A floor robot sweeps dirt from walls and corners toward its middle with a small brush that turns at 180 rpm about an upright shaft. Heights are from the floor. The brush's hard nylon core, with the square drive socket, has a 16 mm flange from 8 to 10 mm and a stem 8.6 mm across above it. Below the core the shaft ends in a knob: a neck 2.7 mm across, then a bulge of 3.6 mm, ending at 5.9 mm. The robot's underside lies at 9.6 mm, with a 31 mm well round the shaft. Three bristle bundles, bought ready made, start 33 mm from the axis and sweep out to 82 mm. The brush must yield to chair legs at the drive's peak of 0.1 N m, and pull off by hand; 300,000 a year.

The arms have to bend at every chair leg, so they are of TPU, moulded in one shot round the nylon core and the three bundles. The core takes the torque through its square and has to pass it on to the rubber. With a round flange and stem, only the bond of TPU to nylon, which is weak with common grades, would keep the core from spinning in the dome. So the rubber fills four notches in the flange's rim, 3 mm wide and 2 mm deep. At 0.1 N m each notch's flank, 2 x 2 mm and 7 mm from the axis, bears 3.6 N, or 0.9 MPa. The core is a piece of its own, and its designer is asked for these notches, right through the flange.

The dome is 25 mm across and sits in the well with 3 mm to spare all round. Under the core it closes over the shaft's knob. The rubber stretches from the 2.7 mm neck over the 3.6 mm bulge, so the brush snaps on and pulls off without a screw.

Each arm is 3.4 mm thick, reaches out to 39 mm and grips 6 mm of its bundle. Its top runs 0.6 mm under the robot. From 23 mm out it droops by 15°, which brings the bristles down to the floor. It narrows from 6.8 to 4.4 mm. If one arm tip takes the whole 0.1 N m, that is 2.6 N, and the root sees about 3 MPa.

CAD program (CadQuery, mm):

```python
"""Side brush."""

import math
import cadquery as cq

DRAFT, RIB_DRAFT = 1, 0.5
BRUSH_R = 82
BRUSH_ARM_R = 39
BRUSH_HUB_D = 25
BRUSH_ARM_Z = 7.3
BRUSH_ARM_T = 3.4
BRUSH_KNEE_R = 23
BRUSH_DROOP = 15
TUFT_ROWS = [(33, 5.4, 2.4, 1.6), (39.5, 3.6, 2.4, 1.6), (46, 2.2, 4, 1.6), (54, 1.3, 5.2, 1.4), (66, 0.8, 6.2, 1.2), (BRUSH_R, 0.6, 7, 1)]  # r, z, width, height
BRUSH_SQUARE, BRUSH_KNOB = 4, [(1.35, 8), (1.35, 7.3), (1.8, 6.9), (1.8, 6.5), (1.2, 5.9), (0, 5.9)]  # the end of the gearmotor's shaft


def make_brush_hub():
    """The hard core, with the square socket for the gearmotor's shaft."""
    # the rubber fills these notches, and so takes the torque
    notches = cq.Workplane("XY", origin=(0, 0, 8)).polarArray(7.5, 0, 360, 4).rect(3, 3).extrude(2)
    post = cq.Workplane("XY", origin=(0, 0, 10)).circle(8.6 / 2).extrude(10, taper=DRAFT)
    socket = cq.Workplane("XY", origin=(0, 0, 20)).rect(BRUSH_SQUARE + 0.3, BRUSH_SQUARE + 0.3).extrude(-12, taper=RIB_DRAFT)
    return cq.Workplane("XY", origin=(0, 0, 8)).circle(16 / 2).extrude(2).cut(notches).union(post).cut(socket)


def make_bristle_tuft():
    sections = [
        cq.Sketch().rect(width, height).vertices().fillet(0.4).moved(cq.Location((0, z, r)))
        for r, z, width, height in TUFT_ROWS
    ]
    return cq.Workplane("YZ").placeSketch(*sections).loft(ruled=True)


def make_brush_arm():
    droop = math.radians(BRUSH_DROOP)
    across, down = math.sin(droop), 1 - math.cos(droop)
    inside, outside = 20, 20 + BRUSH_ARM_T
    length = BRUSH_ARM_R - BRUSH_KNEE_R
    side = (
        cq.Workplane("XZ")
        .moveTo(0, BRUSH_ARM_Z - BRUSH_ARM_T / 2)
        .hLine(BRUSH_KNEE_R)
        .tangentArcPoint((inside * across, -inside * down))
        .polarLine(length, -BRUSH_DROOP)
        .polarLine(BRUSH_ARM_T, 90 - BRUSH_DROOP)
        .polarLine(length, 180 - BRUSH_DROOP)
        .tangentArcPoint((-outside * across, outside * down))
        .hLine(-BRUSH_KNEE_R)
        .close()
        .extrude(5, both=True)
    )
    outline = (
        cq.Workplane("XY")
        .polyline([(9, -3.4), (20, -2.6), (BRUSH_ARM_R, -2.2), (BRUSH_ARM_R, 2.2), (20, 2.6), (9, 3.4)])
        .close()
        .extrude(12)
    )
    return side.intersect(outline)


def make_side_brush():
    """A rubber dome with three arms, moulded over the hub and the tufts. It snaps over the knob of the shaft."""
    r = BRUSH_HUB_D / 2
    profile = (
        cq.Sketch()
        .polygon([(0, 4.6), (r - 0.5, 4.6), (r, BRUSH_ARM_Z), (r - 0.5, 12), (4, 12), (4, 8), *BRUSH_KNOB, (0, 4.6)])
        .vertices(cq.selectors.NearestToPointSelector((r - 0.5, 4.6, 0)))
        .fillet(3)
    )
    brush = (
        cq.Workplane("XZ")
        .placeSketch(profile)
        .revolve(360, (0, 0, 0), (0, 1, 0))
        .rotate((0, 0, 0), (0, 0, 1), 83)
    )
    arm, tuft = make_brush_arm(), make_bristle_tuft()
    for angle in (0, 120, 240):
        brush = brush.union(arm.rotate((0, 0, 0), (0, 0, 1), angle))
    brush = brush.cut(make_brush_hub())
    for angle in (0, 120, 240):
        brush = brush.cut(tuft.rotate((0, 0, 0), (0, 0, 1), angle))
    return brush


result = make_side_brush()
```
